A toy's handset runs on two AAA cells, and a child must not get at them without a tool. Design the door over their bay. Positions are from the bay's centre, heights inward from the handset's back face.
- Bay: 47.9 by 21.8 mm. The cells come within 1.85 mm of the back face.
- Seat round the bay: 52.9 by 24.7 mm, 1.5 mm deep.
- At one end, a channel 7.3 mm wide leads to a round pocket of the same width, centred 30 mm out and 3.2 mm deep. In the pocket's floor, a recess 5 mm wide leads on to a brass M2 insert, which lies 3.7 mm deep.
- At the other end, a pocket 4.6 mm wide runs under the shell's edge to 29.3 mm out, from 1.4 mm deep inward.
- Screw: M2 x 6, head 4 mm across and 1.6 high. A retaining washer, 4.5 by 0.4 mm, goes on its thread behind the door, so that it can't get lost.
- Nothing may stand out from the back. Yearly need: 100,000.

One screw is enough if the far end hooks in. A tongue 4 mm wide and 1.2 mm thick reaches 2 mm beyond the plate, under the shell's edge. The door goes in tilted, tongue first, and then swings shut.

The plate is 52.6 by 24.4 mm, which leaves 0.15 mm all round in its seat. At 1.5 mm thick it lies flush with the back and stays 0.35 mm clear of the cells.

Toward the screw, a tab 7 mm wide ends in a round pad that is 3.2 mm thick. It needs that thickness: the head sinks 1.8 mm into a 4.3 mm well, just below the surface, and bears on the 1.4 mm that remain. The hole there is 2.3 mm, so the screw turns freely. The washer is wider than the hole and keeps the screw with the door.

The door is moulded in ABS. It has no undercut: the tongue lies on the plate's inner face, and well and hole run straight through.

The part in build123d (millimetres):

```python
"""Cell door. x and y start at the bay's centre, with the screw toward -x; z runs inward, and the handset's back face is at z = -13."""

from collections import namedtuple
from math import radians, tan
from build123d import *

DRAFT = 1
PIN_DRAFT = 0.6
PLAY = 0.2
LEAD_IN = 0.4
Screw = namedtuple("Screw", "d length head pilot clear boss well floor")
SMALL_SCREW = Screw(2, 6, 3.8, 1.6, 2.3, 4.2, 4.3, 1.4)
NEST = 1
HANDSET_FACE = {1: 10, -1: -13}
DOOR, DOOR_T, DOOR_SCREW, DOOR_SEAT = (52.6, 24.4), 1.5, (-30, 0), -11.2


def sign(value):
    return 1 if value > 0 else -1


def rectangle(width, height, at=(0, 0), corner=0, turn=0):
    with BuildSketch() as sketch:
        with Locations(at):
            RectangleRounded(width, height, corner, turn) if corner else Rectangle(width, height, turn)
    return sketch.sketch


def between(x0, y0, x1, y1, corner=0):
    return rectangle(abs(x1 - x0), abs(y1 - y0), ((x0 + x1) / 2, (y0 + y1) / 2), corner)


def circle(r, at=(0, 0)):
    with BuildSketch() as sketch:
        with Locations(at):
            Circle(r)
    return sketch.sketch


def merged(*shapes, less=()):
    with BuildSketch() as sketch:
        add(list(shapes))
        if less:
            add(list(less), mode=Mode.SUBTRACT)
    return sketch.sketch


def prism(shape, z0, z1, plane=Plane.XY):
    with BuildPart() as body:
        extrude(plane.offset(z0) * shape, amount=abs(z1 - z0), dir=plane.z_dir * sign(z1 - z0))
    return body.part


def drafted(shape, z0, z1, edge=0, angle=DRAFT):
    """The shape at z0, narrowing toward z1, where its edge is rounded."""
    way = Vector(0, 0, sign(z1 - z0))
    with BuildPart() as body:
        extrude(Plane.XY.offset(z0) * shape, amount=abs(z1 - z0), dir=way)
        draft(body.faces().sort_by(Axis.Z)[1:-1], Plane((0, 0, z0), z_dir=way), angle)
        if edge:
            fillet(body.faces().sort_by(Axis((0, 0, 0), way))[-1].edges(), edge)
    return body.part


def rod(at, z0, z1, d):
    return Solid.make_cylinder(d / 2, abs(z1 - z0), Plane((*at, min(z0, z1))))


def post(at, root, tip, d):
    """A drafted pin, d across at its tip."""
    high = abs(tip - root)
    return Solid.make_cone(d / 2 + high * tan(radians(PIN_DRAFT)), d / 2, high, Plane((*at, root), z_dir=(0, 0, sign(tip - root))))


def well(at, face, joint, screw, nest=True):
    """What is cored out for a screw that goes in from face."""
    way = sign(joint - face)
    holes = [post(at, face - way * 2, joint - way * screw.floor, screw.well), rod(at, joint - way * 2, joint + way * 0.5, screw.clear)]
    return holes + [rod(at, joint, joint + way * 2 * NEST, screw.boss + PLAY), lead_in(at, joint + way * NEST, -way, screw.boss + PLAY)] * nest


def lead_in(at, mouth, way, d, depth=LEAD_IN):
    """The chamfer of a hole that runs from mouth along way."""
    return Solid.make_cone(d / 2 + depth, d / 2, depth, Plane((*at, mouth), z_dir=(0, 0, way)))


DOOR_TAB = DOOR_SEAT + SMALL_SCREW.floor

back = HANDSET_FACE[-1]
with BuildPart() as door:
    add(prism(merged(rectangle(*DOOR), between(DOOR_SCREW[0], -3.5, 0, 3.5)), back, back + DOOR_T))
    add(drafted(circle(3.5, DOOR_SCREW), back, DOOR_TAB))
    add(prism(between(DOOR[0] / 2 - 2.5, -2, DOOR[0] / 2 + 2, 2), back + DOOR_T, back + DOOR_T + 1.2))
    add(well(DOOR_SCREW, back, DOOR_TAB, SMALL_SCREW, False), mode=Mode.SUBTRACT)

result = door.part
```
